A rocking cradle in a hydraulic pump rests on two steel saddles and needs a plain bearing lining in each.

- Journal: hardened steel, radius 50 mm, 22.7 mm wide at its narrowest, with a 3 mm fillet at its inner shoulder.
- Saddle: seat of radius 52.02 mm covering 79° of arc. It starts 0.3 mm from that shoulder and is 25 mm wide.
- A square-edged 10 mm peg stands 1.5 mm out of the middle of the seat and is there to hold the lining.
- Load: up to 76 kN on the worse side while the cradle rocks slowly through 18°. At full tilt the journal reaches only 32° past the middle on one side.
- Mineral oil all round.
- 4,000 a year, two per pump.

The gap between journal and seat is 2.02 mm, so a strip 2 mm thick leaves 0.02 mm of running play. Phosphor bronze strip comes in one even thickness. Cutting it flat and rolling it to the radius is all the forming it needs, followed by tumbling.

I make it 19 mm wide and centred in the saddle. Its inner edge then clears the journal's fillet by 0.3 mm, and because both edges are alike it can go in either way round. The arc is 76°, just inside the seat.

At full tilt the journal covers about 1,000 mm² of it, less than the whole shell, so the pressure is 76 kN / 1,000 mm² = 76 MPa. The rubbing is slow enough for that. A 10.4 mm hole drops over the peg, whose top stays 0.5 mm below the running face.

The part in CadQuery (millimetres):

```python
"""Shell."""

import math

import cadquery as cq

PLAY = 0.04  # running play on the diameter, added outside the journal
JOURNAL_R = 50
JOURNAL_FILLET = 3
SHELL_T = 2
SHELL_ARC = 76
SADDLE_W = 25
PEG_D = 10
SEAT_R = JOURNAL_R + PLAY / 2 + SHELL_T
SHELL_W, SHELL_HOLE = SADDLE_W - 2 * JOURNAL_FILLET, PEG_D + 0.4

bore_r = SEAT_R - SHELL_T
sin_a = math.sin(math.radians(SHELL_ARC / 2))
cos_a = math.cos(math.radians(SHELL_ARC / 2))

shell = (
    cq.Workplane("XZ")
    .moveTo(-SEAT_R * sin_a, -SEAT_R * cos_a)
    .threePointArc((0, -SEAT_R), (SEAT_R * sin_a, -SEAT_R * cos_a))
    .lineTo(bore_r * sin_a, -bore_r * cos_a)
    .threePointArc((0, -bore_r), (-bore_r * sin_a, -bore_r * cos_a))
    .close()
    .extrude(SHELL_W / 2, both=True)
)
peg_hole = cq.Workplane("XY").circle(SHELL_HOLE / 2).extrude(-2 * SEAT_R)

result = shell.cut(peg_hole)
```
